The filler of a 40 L spray tank is opened at every refill, by someone in wet gloves. Design its cap.

- Neck: 106 mm outside. Take its rim as the datum.
- Four lugs on the neck, 90 degrees apart and 25 mm wide, reach out to 113 mm diameter. Their undersides are 10.5 mm below the rim. Two of them have a stop and a detent, for a cap that turns by 45 degrees.
- Between rim and cap lie a soft gasket, a strainer's 2 mm rim and a second gasket. Each gasket is 3 mm thick, with a 100 mm bore, and seals when pressed to 2 mm. The upper one must stay in the cap.
- An umbrella valve, 22 mm across with an 8 mm stem, lets air in and no liquid out.
- Exposed to crop-protection liquids and sun.
- Quantity: 30,000 a year.

A screw thread needs several turns and can cross. Four lugs inside the skirt lock in an eighth of a turn, and the neck already has the stop and the detent.

Each lug is 20 mm wide. Its first half is a ramp that rises 2.5 mm, more than the 2 mm by which the two gaskets are squeezed together, so the lugs engage before the foam pushes back. The second half is level, so the cap rests there without unwinding. The lugs overlap those of the neck by 3 mm.

Lugs inside a skirt are undercuts. A window through the roof above each one lets the mould reach it, which saves a collapsing core.

The cap is moulded in PP, which withstands the liquids, with walls of about 2.5 mm. Plain PP turns brittle in the sun, so the grade must be UV-stabilised. Twelve flutes give wet gloves a grip at 123 mm diameter. A rib of 100 mm under the roof centres the upper gasket but can't hold it alone: the gasket's bore is 100 mm too, so it could drop out when the cap is lifted. A wider rib would grip the bore, but would push the gasket out over the windows. Instead, eight pads between the windows pinch the gasket's 3 mm width to 2 mm against the rib. Rib and pads are 1.3 mm high, so they stay 0.7 mm clear of the strainer's rim when the gasket is pressed to 2 mm. Four 2.5 mm holes round the valve's stem admit air.

The part in CadQuery (millimetres):

```python
"""Tank cap. A fluted grip; an eighth of a turn draws its four ramped lugs under those of the neck.
Heights count from the ground under the drone; the neck's rim lies at z = 752.5."""

import math
import cadquery as cq

SKIN = 2  # the strainer's rim
NECK_D = 106
NECK_TOP = 752.5
BAYONET_Z = 742
BAYONET_HALF = 10
CAP_D, CAP_Z = 122, (733, 761)
GASKET, GASKET_FITTED = (106, 100, 3), 2  # closed-cell EPDM, one under and one over the strainer's rim


def tan(degrees):
    return math.tan(math.radians(degrees))


def turned(profile):
    """Revolves a profile of (r, z) about the z axis."""
    solid = cq.Workplane("XZ").polyline(profile).close().revolve(360, (0, 0), (0, 1))
    return solid.rotate((0, 0, 0), (0, 0, 1), 45)


STRAINER_Z = NECK_TOP + GASKET_FITTED
CAP_ROOF = STRAINER_Z + SKIN + GASKET_FITTED
CAP_RAMP = 2.5  # more than the gaskets give


def cap_window(k):
    """The mould reaches a lug through the roof; the window bares the outer 0.5 of the gasket's 3 mm width"""
    low, high, r, neck = BAYONET_Z - CAP_RAMP - 0.3, CAP_Z[1] + 1, CAP_D / 2, NECK_D / 2
    half = BAYONET_HALF + 0.3
    half_top = half + (high - low) * tan(3)
    sector = (
        cq.Workplane("YZ")
        .workplane(offset=45)
        .polyline([(-half, low), (half, low), (half_top, high), (-half_top, high)])
        .close()
        .extrude(20)
        .rotate((0, 0, 0), (0, 0, 1), 90 * k)
    )
    return turned([(neck + 0.4, low), (r - 3.6, low), (r - 3.2, high), (neck - 0.6, high)]).intersect(sector)


(z0, z1), r, z, h = CAP_Z, CAP_D / 2, BAYONET_Z, BAYONET_HALF
cap = (
    turned([(4, z1), (r - 1.5, z1), (r - 1, z0), (r - 3.5, z0), (r - 4, CAP_ROOF), (4, CAP_ROOF)])
    .faces(">Z")
    .edges(cq.selectors.RadiusNthSelector(-1))
    .fillet(3)
)

under_roof = cq.Workplane("XY", origin=(0, 0, CAP_ROOF - 1.3))
cap = cap.union(under_roof.circle(GASKET[1] / 2).circle(GASKET[1] / 2 - 1.5).extrude(1.3))  # centres the upper gasket

pad = under_roof.center(GASKET[0] / 2, 0).rect(2, 6).extrude(1.3)
for k in (1, 2, 4, 5, 7, 8, 10, 11):  # pads between the windows pinch the gasket against the rib, and so hold it
    cap = cap.union(pad.rotate((0, 0, 0), (0, 0, 1), 30 * k))

vents = cq.Workplane("XY", origin=(0, 0, CAP_ROOF)).polarArray(7.5, 0, 360, 4).circle(1.25).extrude(z1 - CAP_ROOF)
cap = cap.cut(vents)  # air comes in past the vent valve

flute = (
    cq.Workplane("XY")
    .placeSketch(cq.Sketch().rect(3.5, 10).vertices().fillet(1))
    .extrude(z1 - 4 - z0, taper=1)
    .translate((r - 1.25, 0, z0))
)
for k in range(12):
    cap = cap.union(flute.rotate((0, 0, 0), (0, 0, 1), 30 * k))

lug = (
    cq.Workplane("YZ")
    .workplane(offset=NECK_D / 2 + 0.5)
    .polyline([(-h, z - 4), (h, z - 4), (h, z), (0, z), (-h, z - CAP_RAMP)])
    .close()
    .extrude(r - 3 - (NECK_D / 2 + 0.5))
)
for k in range(4):
    cap = cap.cut(cap_window(k)).union(lug.rotate((0, 0, 0), (0, 0, 1), 90 * k))

result = cap
```
